This part is the inner end of a drone's folding arm. It turns in a fork on the frame and carries the arm's tube. Distances run from the hinge pin along the arm.

- Fork: 24 mm gap, a 10 mm pin, and on one side a wall 15.5 mm from the pin, which stops the open arm. The cheeks end at 33 mm. In two of a drone's six forks the gap is 29 mm round the pin, where a rubber washer 26 mm across and 3 mm thick presses on each face of the tongue as a brake. The pin turns in two bushes, 12 mm outside and 5 mm long.
- Lock sleeve: 40 mm bore for 24 mm, then thread M44 x 2 for 52 mm. Its mouth is at 20 mm locked and at 38 mm free. A 36 x 2 O-ring must drag in its bore.
- Arm: carbon tube 40 x 37 mm, starting at 80 mm and drilled for a 5 mm dowel at 89 mm, parallel to the hinge pin.
- A cable 11 mm thick passes the pin and runs on into the tube.
- Load: 185 N upward at 752 mm.
- Outdoors, wet; 2,400 a year.

Most of this part is round, so I turn it from 6061-T6 bar in two set-ups and mill only the tongue. Then it is anodised: bare aluminium would corrode against the carbon tube in the wet.

The tongue is 23.8 mm high for the 24 mm gap. Its end is rounded to 15.2 mm, 0.3 mm clear of the wall; from 14 mm out the flank is full width and meets the wall when the arm is open. A 13 mm slot lets the cable past the pin and leaves a 5.4 mm plate for each bush.

Next come a 39.92 mm journal with the O-ring's groove, and an M44 x 2 thread from 62 to 80 mm, which engages the sleeve both locked and free.

A spigot 56 mm long is bonded into the tube, with a 5 mm cross hole for a dowel. Where the tube starts, the root alone carries 185 N x 0.672 m: 50 MPa. Beyond that the tube takes over, so the spigot's wall thins from about 3 to 1.5 mm, which softens the end of the bond.

The model, in OpenSCAD:

```openscad
// Arm root.

$fn = 96;
EPS = 0.01;

FORK_SHOULDER = 20;
LEAD_IN = 0.5;
BUSH_D = 12;
TONGUE_W = 31;
TONGUE_H = 23.8;
TONGUE_SLOT = 13;
TONGUE_SLOT_END = 24;
TONGUE_PLAY = 0.3;  // the tongue's round end turns clear of the fork's wall, which its flank meets from here on
TONGUE_STOP = 14;
JOURNAL_D = 39.92;
JOURNAL_X = 37.5;
LOCK_D = 52;
LOCK_THREAD = 44;
LOCK_TRAVEL = 18;
LOCK_LIP = 24;
THREAD_X = FORK_SHOULDER + LOCK_LIP + LOCK_TRAVEL;
TUBE_X = 80;
SPIGOT_D = 36.9;
SPIGOT_L = 56;
SPIGOT_BORE = 31;
ROOT_BORE = 18;
SPIGOT_MOUTH = 34;  // the spigot's wall thins as the tube takes over its load
SPIGOT_TAPER = [94, 104];
ROOT_CHAMBER = 48;
DOWEL_X = 89;
DOWEL_HOLE = 4.98;
RING_X = 40.6;
RING_BORE = 36.6;
RING_GROOVE = 2.7;

ROOT_END = TUBE_X + SPIGOT_L;
ROOT_FRONT = [
    [JOURNAL_D / 2, JOURNAL_X],
    [JOURNAL_D / 2, THREAD_X],
    [LOCK_THREAD / 2 - 1.3, THREAD_X],
    [LOCK_THREAD / 2, THREAD_X + 1.3]
];
ROOT_BACK = [
    [LOCK_THREAD / 2, TUBE_X - 1.3],
    [LOCK_THREAD / 2 - 1.3, TUBE_X],
    [SPIGOT_D / 2, TUBE_X],
    [SPIGOT_D / 2, ROOT_END - 0.5],
    [SPIGOT_D / 2 - 0.5, ROOT_END]
];
ROOT_INSIDE = [
    [SPIGOT_MOUTH / 2, ROOT_END + EPS],
    [SPIGOT_MOUTH / 2, SPIGOT_TAPER[1]],
    [SPIGOT_BORE / 2, SPIGOT_TAPER[0]],
    [SPIGOT_BORE / 2, ROOT_CHAMBER]
];
TONGUE_R = TONGUE_W / 2 - TONGUE_PLAY;
TONGUE_FLANK = [
    [0, TONGUE_R],
    [TONGUE_STOP, TONGUE_W / 2],
    [JOURNAL_X + EPS, TONGUE_W / 2]
];

// A solid of revolution about x from [radius, x] corners.
module turned_x(profile) {
    rotate([0, 90, 0]) rotate_extrude() polygon(profile);
}

// A blind hole up along z with its drill point.
module drilled(d, depth, angle = 140) {
    rotate_extrude()
        polygon([[0, 0], [d / 2, 0], [d / 2, depth], [0, depth + d / 2 / tan(angle / 2)]]);
}

// The lead-in of a hole on the z axis, in an upward face at height z.
module countersink(z, d, by = LEAD_IN) {
    rotate_extrude()
        polygon([
            [0, z + EPS], [d / 2 + by, z + EPS], [d / 2 + by, z],
            [d / 2, z - by], [0, z - by]
        ]);
}

module slot(length, width) {
    hull()
        for (s = [-1, 1])
            translate([s * (length - width) / 2, 0]) circle(d = width);
}

module tongue() {
    linear_extrude(TONGUE_H, center = true) {
        circle(TONGUE_R);
        polygon(concat(
            [for (p = TONGUE_FLANK) [p[0], -p[1]]],
            [for (i = [len(TONGUE_FLANK) - 1 : -1 : 0]) TONGUE_FLANK[i]]
        ));
    }
}

difference() {
    union() {
        turned_x(concat([[0, JOURNAL_X]], ROOT_FRONT, ROOT_BACK, [[0, ROOT_END]]));
        tongue();
    }

    // the cable passes the pin in this slot
    rotate([90, 0, 0])
        linear_extrude(2 * TONGUE_W, center = true)
            translate([TONGUE_SLOT_END - 30, 0]) slot(60, TONGUE_SLOT);

    turned_x(concat([[0, ROOT_END + EPS]], ROOT_INSIDE, [[0, ROOT_CHAMBER]]));
    translate([ROOT_END, 0, 0])
        rotate([0, -90, 0])
            drilled(ROOT_BORE, ROOT_END - TONGUE_SLOT_END + 6);

    cylinder(d = BUSH_D, h = 2 * TONGUE_H, center = true);
    countersink(TONGUE_H / 2, BUSH_D);
    mirror([0, 0, 1]) countersink(TONGUE_H / 2, BUSH_D);

    translate([DOWEL_X, 0, 0])
        cylinder(d = DOWEL_HOLE, h = 2 * SPIGOT_D, center = true);

    turned_x([
        [RING_BORE / 2, RING_X - RING_GROOVE / 2],
        [LOCK_D, RING_X - RING_GROOVE / 2],
        [LOCK_D, RING_X + RING_GROOVE / 2],
        [RING_BORE / 2, RING_X + RING_GROOVE / 2]
    ]);
}
```
